This piece is the lower half of a clamp that holds a drone's 20 mm carbon arm between two frame plates; each arm has two such clamps, 46 mm apart. Measured from the arm's axis, the lower plate's top is 13 mm below and the upper plate 13 mm above, both are 36 mm wide here, and the plates and the clamp's upper half have M3 screw holes 13.5 mm to either side, with 6 mm screws coming up through the 1.5 mm lower plate and 20 mm screws coming down from 14.5 mm above the axis. The arm presses down with up to 148 N or pulls up on the clamp with 178 N, it must not turn or slip, and 1,200 pieces are needed a year.

Two screws meet in each hole from opposite sides, so I tap M3 right through. The upper screw gets 5.2 mm of thread and the lower one 4.5 mm, with 3 mm between their tips. 7075 gives strong threads at that length, and the block is milled, then drilled and tapped in a jig so that the seats of one arm line up.

The block is 34 mm wide, which leaves 2 mm of metal on each side of the threads and fits the 36 mm plate. It stands 12.75 mm high and stops 0.25 mm short of the arm's axis. With the same on the upper half, a 0.5 mm split remains for the screws to close on the tube.

Along the arm it is 10 mm long. The two upper screws press the tube far harder than the arm does: at 0.6 N m each pulls with about 0.6 / (0.2 x 0.003) = 1,000 N. With the arm's 148 N that makes 2,148 N over 20 x 10 mm, or 10.7 MPa. Round the tube's 1.5 mm wall this gives 10.7 x 20 / (2 x 1.5) = 71 MPa of compression, which carbon laminate bears, at well over 100 MPa even across its fibres. The margin is not large, so the screws are set with a torque driver. Under the bore 3 mm of metal remains, resting on the plate. The bore's edges are chamfered 0.4 mm so they do not cut the tube.

The model, in build123d:

```python
"""Clamp saddle."""

from build123d import *

ARM_D = 20
LEAD_IN = 0.4
FRAME_GAP = 26
CLAMP_W, CLAMP_T, CLAMP_SPLIT, CLAMP_PITCH = 34, 10, 0.5, 27  # screws at 0.6 N m: 240 MPa in the cap's crown
CUT = Mode.SUBTRACT
CLAMP_SCREWS = [(0, -CLAMP_PITCH / 2), (0, CLAMP_PITCH / 2)]


def clamp_half(way):
    """Half of a split clamp; its bore lies along x through the origin."""
    with BuildPart() as half:
        with BuildSketch(Plane.YZ):
            with Locations((0, way * (FRAME_GAP + CLAMP_SPLIT) / 4)):
                Rectangle(CLAMP_W, (FRAME_GAP - CLAMP_SPLIT) / 2)
            Circle(ARM_D / 2, mode=CUT)
        extrude(amount=CLAMP_T / 2, both=True)
        chamfer(half.edges().filter_by(GeomType.CIRCLE), LEAD_IN)
    return half.part


blank = clamp_half(-1)
with BuildPart() as saddle:
    add(blank)
    with Locations(*CLAMP_SCREWS):
        Cylinder(3 / 2, FRAME_GAP, mode=CUT)  # M3

result = saddle.part
```
